- **Job:** seals the moving piston of a 300 µL hand pipette to its fixed cylinder, together with an EPDM O-ring.
- **Piston:** ground stainless steel, 5.00 mm, greased. It enters from above, end first; the end tapers to 4.4 mm.
- **O-ring:** 6 × 1.5 mm. Its mid-plane is height 0. It needs 15 to 25 % squeeze and must press the seal on to the piston.
- **Cylinder:** bore 8.37 mm at height 0, opening from +0.8 mm to reach 9.1 mm at +1.4 mm. Below −0.6 mm a cone narrows to 5.9 mm at −1.7 mm and carries the ring.
- **From above:** a sprung ring, 5.4 mm inside and 8.7 mm outside, presses down with about 4 N. Its face stands at +1.55 mm and follows any settling.
- **Motion:** 345,000 doses of 36 mm total travel, about 12 km. Drag should be about 2 N.
- **Environment:** sample vapour; autoclave at 121 °C for 20 minutes.
- **Quantity:** 20,000 a year.

The seal must slide for 12 km at low drag and survive the autoclave. PTFE does both. It does not flow like an ordinary melt, so it cannot be injection moulded; I turn it from rod in one chucking, which also leaves the lip's edge sharp.

**Lip.** The bore is 4.97 mm, 0.03 mm under the piston. The lip is 6 mm outside, so its wall is only about 0.5 mm and the O-ring can press it inward. That matters because PTFE creeps: the rubber keeps closing the lip as it wears. The ring's gap is (8.37 − 6) / 2 = 1.18 mm, a squeeze of 21 %. The lip is 1.5 mm long, as deep as the ring.

**Flange.** It is 8.1 mm across and 0.8 mm thick. It shuts the ring in, with 0.14 mm of clearance at its lower edge, and takes the spring's push. About 4 N exceeds the 2 N drag, so a rising piston does not lift the seal.

**Lead-in.** A 0.7 mm chamfer at 45° opens the top to 6.4 mm, to catch the piston's end.

The model, in CadQuery:

```python
"""Seal collar. Z = 0 is the flange's underside, 0.75 mm above the O-ring's mid-plane."""

import cadquery as cq

CORD = 1.5
LIP_D = 6
LIP_BORE = 4.97
SEAL_D = 8.1
SEAL_FLANGE = 0.8


def spin(*profile):
    """Revolves an outline of (r, z) about Z."""
    return cq.Workplane("XZ").polyline(profile).close().revolve(360, (0, 0, 0), (0, 1, 0))


r = LIP_BORE / 2
collar = spin(
    (r, -CORD),
    (LIP_D / 2, -CORD),
    (LIP_D / 2, 0),
    (SEAL_D / 2, 0),
    (SEAL_D / 2, SEAL_FLANGE),
    (r + SEAL_FLANGE - 0.1, SEAL_FLANGE),
    (r, 0.1),
)

result = collar
```
